The top of a drone motor's rotor: it joins shaft, magnet ring and propeller, and turns at up to 6,500 rpm. Heights in mm below its top face, on the shaft's axis.

- Propeller hub on top: four M3 screws at (±3.5, ±10.5), which reach 4 mm into the bell.
- Shaft: 8.04 across, pressed in from above; its 12 mm head stays on top.
- Magnet ring: 67 outside, 64.44 inside, top edge at 2.5; it must run true to the shaft, and is glued.
- Standing still below: windings up to 4.8, between radii 20.5 and 27; bearing tower up to 7, radius 12.
- A spring washer, 8.2 x 11.2, presses on the bell at 6.5.
- Loads: 78 N of lift, 2.1 N m.
- Damp air with pesticide.
- 4,000 a year.

Ring and shaft must share one axis at 6,500 rpm, so shaft bore, ring seat and underside are turned in one chucking, from aluminium 6061-T6.

The underside follows what stands still below it. Over the windings the web is 4.2 mm thick, which leaves 0.6 mm of air. Over the bearing tower it is 5.8 mm, with 1.2 mm of air; the M3 threads sit there and get over eleven turns, of which the screws' 4 mm fill eight. Round the shaft a small boss reaches down to the spring washer and makes the bore 6.5 mm long.

The ring centres on a register of 64.4 mm, with 0.02 mm all round for the glue, and stops under a rim 2.5 mm thick. Torque asks 2.1 N m / 32.2 mm = 65 N of the glue. On about 280 mm² that is 0.23 MPa.

Lift presses the bell up against the shaft's head, so it doesn't depend on the press fit.

CAD program (build123d, mm):

```python
"""Motor bell. z runs up the shaft's axis, and the top face lies at z = 44."""

import math
from collections import namedtuple
from build123d import *

MOTOR_D = 67
MOTOR_TOP = 44
SHAFT_D = 8
BEARING_WIDTH = 6
BEARING_Z = (15, 31)
HUB_SCREWS = [(x, y) for x in (-3.5, 3.5) for y in (-10.5, 10.5)]
WAVE_WASHER = 0.5
Bore = namedtuple("Bore", "at along d depth tap tap_depth ream", defaults=(0, 0, 0))
DOWN = (0, 0, -1)
SUB = Mode.SUBTRACT


def tan(degrees):
    return math.tan(math.radians(degrees))


def outline(points, r=0, inset=0):
    """A polygon with round corners, drawn in by inset."""
    area = sum(a[0] * b[1] - b[0] * a[1] for a, b in zip(points, points[1:] + points[:1]))
    with BuildSketch() as sketch:
        Polygon(*(points if area > 0 else points[::-1]), align=None)
        if inset:
            offset(amount=-inset, kind=Kind.INTERSECTION)
        if r:
            fillet(sketch.vertices(), r)
    return sketch.sketch


def lathe(profile, at=(0, 0), mode=Mode.ADD, plane=Plane.XY):
    """Revolves (radius, height) corners about the plane's normal."""
    place = plane.location * Pos(*at)
    return revolve(place * (Plane.XZ * outline(profile)), Axis.Z.located(place), mode=mode)


def drill(holes):
    for hole in holes:
        r, point = (hole.ream or hole.d) / 2, hole.d / 2 / tan(59)
        thread = [(hole.tap / 2, 0), (hole.tap / 2, hole.tap_depth), (r, hole.tap_depth)] if hole.tap else [(r, 0)]
        lathe([(0, 0), *thread, (r, hole.depth - point), (0, hole.depth)], mode=SUB, plane=Plane(hole.at, z_dir=hole.along))


def tapped(at, along, depth, size=3):
    """A metric hole with so much thread, drilled three pitches deeper."""
    pitch = {3: 0.5, 4: 0.7, 5: 0.8}[size]
    return Bore(at, along, size - pitch, depth + 3 * pitch + 0.3 * size, size, depth)


TOWER_TOP = BEARING_Z[1] + BEARING_WIDTH
RING_TOP, RING_ID, BELL_WEB = 41.5, 64.4, 39.8
BELL_UNDERSIDE = [(SHAFT_D / 2, TOWER_TOP + WAVE_WASHER), (5.6, TOWER_TOP + WAVE_WASHER), (6.3, 38.2), (15, 38.2), (17.5, BELL_WEB),
                  (RING_ID / 2 - 0.3, BELL_WEB), (RING_ID / 2, BELL_WEB + 0.3),
                  (RING_ID / 2, RING_TOP), (MOTOR_D / 2 - 0.5, RING_TOP), (MOTOR_D / 2, RING_TOP + 0.5)]
BELL_HOLES = [tapped((*at, MOTOR_TOP), DOWN, 7) for at in HUB_SCREWS]

r = MOTOR_D / 2
with BuildPart() as bell:
    lathe([*BELL_UNDERSIDE, (r, MOTOR_TOP - 0.4), (r - 0.4, MOTOR_TOP), (SHAFT_D / 2, MOTOR_TOP)])
    drill(BELL_HOLES)

result = bell.part
```
